This part joins a quarter-inch gas line to a 1/4-18 NPT female port on a chip-making tool. Distances run from its sealing crest.

- Crest on a 7.85 mm circle, pressing a 0.7 mm nickel or copper gasket against a matching gland; a dozen remakes.
- Gasket retainer: plain 11.1 mm nose to 3.2 mm.
- Nut: 9/16-18 UNF, thread bore 12.75 mm, starting at 4.8 mm. It advances up to 0.35 mm past finger-tight, shared by both crests.
- Nothing wider than the nut thread before 15.7 mm; total length up to 42 mm.
- Line bore 4.57 mm.
- 552 bar, wall stress within the process piping code's limit.
- A 37.5 N·m spanner torque, taken by the pipe thread, without yielding.
- Vacuum service, 200 C bakes, slightly acid air outside; passage Ra 0.4 µm or better.
- 20,000 a year.

The spanner torque picks the material. At the hand-tight plane the pipe thread's root is 11.36 mm over a 4.57 mm bore, and 37.5 N·m gives 232 MPa equivalent stress. Annealed 316 yields near 205 MPa, so I use strain-hardened 316 bar at 450 MPa, which also keeps the crest harder than the gasket.

Turning from 5/8 in hexagon bar gives the spanner flats without milling. The hexagon starts at 15.7 mm and is 7.9 mm long; with a 14.2 mm pipe end the total is 37.8 mm.

The crest is a bead of 1.0 mm radius, 0.4 mm proud. It sinks at most 0.18 mm, so the flat behind it never touches the gasket. A 12.2 mm pilot guides the nut, and a 12.2 mm neck behind the thread gives the tool its run-out.

The bore runs straight through at the line's size, so it can be reamed and electropolished. The thinnest wall behind the bead, at the seal face, sees 124 MPa at 552 bar, against the code's 138 MPa for 316.

CAD program (CadQuery, mm):

```python
"""Body."""

from math import cos, radians, sqrt, tan
import cadquery as cq

LENGTH = 37.8
BORE_D = 4.57  # 0.18 in: reamed 4.53, then electropolished; one size from end to end
BORE_CHAMFER = 0.4  # at the pipe end
BEAD_D = 7.85  # crest circle, which coins the gasket
BEAD_R = 1.0
BEAD_HEIGHT = 0.4
MOUTH_ANGLE = 30  # cone from the bead to the bore, from the face
NOSE_D = 11.1  # takes a gasket retainer
NOSE_END = 3.2
NOSE_ROUND = 0.5
PILOT_D = 12.2  # leads the nut onto the thread
PILOT_END = 4.8
PILOT_ROUND = 0.5
THREAD_D = 14.29
THREAD_END = 12.7
NECK_D = 12.2  # thread relief
NECK_BLEND = 0.5
HEX_AF = 15.875
HEX_START = 15.7
HEX_END = 23.6
HEX_FACE_D = 15.7  # the corner chamfers start on this circle
HEX_CHAMFER = 15  # degrees from the face
PIPE_D = 13.716
PIPE_TIP_D = 13.254  # crest cone at the end face
PIPE_TAPER = 1 / 16  # on the diameter
PIPE_CHAMFER = 1.2  # at 45 degrees, to just under the thread's root
PIPE_BLEND = 0.4  # behind the hexagon
BEAD_HALF = sqrt(BEAD_R**2 - (BEAD_R - BEAD_HEIGHT) ** 2)
MOUTH_D = BEAD_D - 2 * BEAD_HALF
MOUTH_END = BEAD_HEIGHT + (MOUTH_D - BORE_D) / 2 * tan(radians(MOUTH_ANGLE))
PILOT_START = NOSE_END + (PILOT_D - NOSE_D) / 2  # the seal end's slopes are at 45 degrees
CREST_START = PILOT_END + (THREAD_D - PILOT_D) / 2
CREST_END = THREAD_END - (THREAD_D - NECK_D) / 2
HEX_AC = HEX_AF / cos(radians(30))
HEX_DROP = (HEX_AC - HEX_FACE_D) / 2 * tan(radians(HEX_CHAMFER))
TAPER_LENGTH = (PIPE_D - PIPE_TIP_D) / PIPE_TAPER
PIPE_LEAD_D = PIPE_TIP_D + PIPE_CHAMFER * PIPE_TAPER
PIPE_FACE_D = PIPE_LEAD_D - 2 * PIPE_CHAMFER


def ring(part, x, d):
    """The circular edge of diameter d at x."""
    return part.edges("%CIRCLE").filter(
        lambda e: (e.arcCenter() - cq.Vector(x, 0, 0)).Length < 0.01 and abs(2 * e.radius() - d) < 0.01
    )


# Hexagon, chamfered on both faces
body = cq.Workplane("YZ", origin=(HEX_START, 0, 0)).polygon(6, HEX_AC).extrude(HEX_END - HEX_START)
for face, drop in ((HEX_START, HEX_DROP), (HEX_END, -HEX_DROP)):
    corners = (
        cq.Workplane("XY")
        .polyline([(face, HEX_FACE_D / 2), (face + 2 * drop, HEX_AC - HEX_FACE_D / 2), (face, HEX_AC)])
        .close()
        .revolve(360, (0, 0, 0), (1, 0, 0))
    )
    body = body.cut(corners)

# Seal end: bead, nose, pilot, thread and neck
seal_end = (
    cq.Workplane("XY")
    .moveTo(BEAD_HEIGHT, MOUTH_D / 2)
    .threePointArc((0, BEAD_D / 2), (BEAD_HEIGHT, BEAD_D / 2 + BEAD_HALF))
    .polyline(
        [
            (BEAD_HEIGHT, NOSE_D / 2), (NOSE_END, NOSE_D / 2),
            (PILOT_START, PILOT_D / 2), (PILOT_END, PILOT_D / 2),
            (CREST_START, THREAD_D / 2), (CREST_END, THREAD_D / 2),
            (THREAD_END, NECK_D / 2), (HEX_START, NECK_D / 2), (HEX_START, 0),
            (MOUTH_END, 0), (MOUTH_END, BORE_D / 2),
        ],
        includeCurrent=True,
    )
    .close()
    .revolve(360, (0, 0, 0), (1, 0, 0))
)
body = body.union(seal_end)
body = ring(body, BEAD_HEIGHT, NOSE_D).fillet(NOSE_ROUND)
body = ring(body, PILOT_START, PILOT_D).fillet(PILOT_ROUND)
body = ring(body, HEX_START, NECK_D).fillet(NECK_BLEND)

# Pipe end: shank, taper and lead chamfer
pipe_end = (
    cq.Workplane("XY")
    .polyline(
        [
            (HEX_END, 0), (LENGTH, 0), (LENGTH, PIPE_FACE_D / 2), (LENGTH - PIPE_CHAMFER, PIPE_LEAD_D / 2),
            (LENGTH - TAPER_LENGTH, PIPE_D / 2), (HEX_END, PIPE_D / 2),
        ]
    )
    .close()
    .revolve(360, (0, 0, 0), (1, 0, 0))
)
body = body.union(pipe_end)
body = ring(body, HEX_END, PIPE_D).fillet(PIPE_BLEND)

# Gas passage
body = body.copyWorkplane(cq.Workplane("YZ", origin=(LENGTH, 0, 0))).cskHole(
    BORE_D, BORE_D + 2 * BORE_CHAMFER, 90
)

result = body
```
